Lifts one corner of a 235 g drone. Turns anticlockwise seen from above. Datum: the motor's top face, on its axis; sizes in mm.

- Shaft 1.5 diameter, ending at z = 4.6. Two M2 threads 5 apart in the motor's top, 2.5 deep; the screws are 7 long and should enter by 2.
- The motor's top is flat to radius 4.2, then slopes down by 1.2 to its rim at radius 7.1; the blades must clear it.
- Diameter 63.5; a guard's wall stands at radius 34.3 and flexes in a knock.
- Thrust 1.7 N at 31,000 rpm, with an advance of about 100 a turn.
- Torque up to 18 mN·m, through the screws.
- Should survive light touches and run smoothly.
- 6,000 a year, plus spares; pilots treat it as a wearing part.

A wearing part with twisted blades calls for injection moulding, and polycarbonate bends before it breaks. The screws set the hub's height: 7 less 2 leaves 5 mm. They carry 18/5 = 3.6 N each at full torque. The bore is 1.52 mm on the 1.5 mm shaft, so the shaft centres the propeller, and a small cone leads it in. Two more holes, a quarter turn from the screws, core out the 9.2 mm hub and keep it balanced.

Three blades give the area for 1.7 N within the fixed diameter. The chord is widest, 10.6 mm, near half radius. At 23.5 mm radius the blade stands at 34°, so it advances 2π x 23.5 x tan 34° = 100 mm a turn.

The blades are 1.2 to 1.35 mm thick and stay full toward the rear, so the melt fills them; the trailing edge thins to 0.3 mm. That costs some efficiency. The root swells into the hub, where bending and centrifugal pull are greatest.

The model, in FreeCAD:

```python
"""Propeller CCW."""

import math
import FreeCAD as App
import Part
from FreeCAD import Vector

PROP_SCREWS = 5
HUB_D, HUB_H, HUB_BORE, HUB_HOLE, BLADES = 9.2, 5, 1.52, 2.1, 3
NOSE_R, TRAILING_R, BLADE_CAMBER = 0.35, 0.15, 0.05
BLADE_SECTION = [(0.06, 0.82), (0.16, 0.96), (0.32, 1), (0.55, 0.97), (0.76, 0.91), (0.89, 0.8), (0.95, 0.56)]
BLADE_ROWS = [(3, 5.1, 23, 1.9, 2.9, 1.2, 0.45), (7.5, 7.9, 37, 3, 4, 1.3, 0.2), (11.5, 9.9, 38, 3.9, 4.4, 1.35, 0), (15.5, 10.6, 37, 4.2, 4.5, 1.35, 0),
              (19.5, 10.2, 36, 4, 4.3, 1.3, 0), (23.5, 9.4, 34, 3.5, 3.9, 1.3, 0), (27.5, 8.2, 31, 2.7, 3.4, 1.25, 0), (31.5, 6, 28, 1.2, 2.5, 1.2, 0)]


def along(origin, angle, u, v=0):
    """The point u along and v across a line that leaves origin at angle."""
    c, s = math.cos(math.radians(angle)), math.sin(math.radians(angle))
    return origin[0] + u * c - v * s, origin[1] + u * s + v * c


def blade_line(row, hand, lift=0):
    """Points on a row of circles along the cambered mean line, from the nose to the trailing edge: lift 1 gives the back, -1 the face, 0 their centres."""
    r, chord, angle, y, z, thick, swell = row
    run = chord - NOSE_R - TRAILING_R
    circles = [(0, NOSE_R), *((f, share * thick / 2) for f, share in BLADE_SECTION), (1, TRAILING_R)]
    points = []
    for before, (f, half), after in zip(circles[:1] + circles, circles, circles[1:] + circles[-1:]):
        spread = math.atan((after[1] - before[1]) / (after[0] - before[0]) / run)
        bow = math.atan(4 * BLADE_CAMBER * (1 - 2 * f))
        centre = along((y, z), angle, -f * run, 4 * BLADE_CAMBER * run * f * (1 - f))
        u, v = along(centre, angle - math.degrees(bow + lift * spread), 0, lift * (half + swell))
        points.append(Vector(r, hand * u, v))
    return points


def spline(points):
    curve = Part.BSplineCurve()
    curve.interpolate(points)
    return curve.toShape()


def blade_section(row, hand):
    back, mean, face = (blade_line(row, hand, lift) for lift in (1, 0, -1))
    ahead, swell = (mean[0] - mean[-1]).normalize(), row[-1]
    return Part.Wire([spline(back), Part.Arc(back[-1], mean[-1] - ahead * (TRAILING_R + swell), face[-1]).toShape(),
                      spline(face[::-1]), Part.Arc(face[0], mean[0] + ahead * (NOSE_R + swell), back[0]).toShape()])


hand = 1
origin, axis = Vector(0, 0, 0), Vector(0, 0, 1)

blade = Part.makeLoft([blade_section(row, hand) for row in BLADE_ROWS], True, False, False, 8)

profile = Part.makePolygon([Vector(0, 0, 0), Vector(HUB_D / 2 - 0.06, 0, 0), Vector(HUB_D / 2, 0, HUB_H / 2),
                            Vector(HUB_D / 2 - 0.06, 0, HUB_H), Vector(0, 0, HUB_H), Vector(0, 0, 0)])
hub = Part.Face(profile).revolve(origin, axis, 360)
prop = hub.fuse([blade.rotated(origin, axis, i * 360 / BLADES) for i in range(BLADES)]).removeSplitter()

cuts = []
for i in range(4):
    x, y = along((0, 0), i * 90, PROP_SCREWS / 2)
    cuts.append(Part.makeCylinder(HUB_HOLE / 2, HUB_H + 2, Vector(x, y, -1)))  # two for the screws, two that core the hub out
cuts.append(Part.makeCylinder(HUB_BORE / 2, HUB_H + 2, Vector(0, 0, -1)))
cuts.append(Part.makeCone(HUB_BORE / 2 + 0.2, HUB_BORE / 2, 0.3))  # lead-in for the shaft
for tool in cuts:
    prop = prop.cut(tool)

result = prop.removeSplitter()
Part.show(result)
```
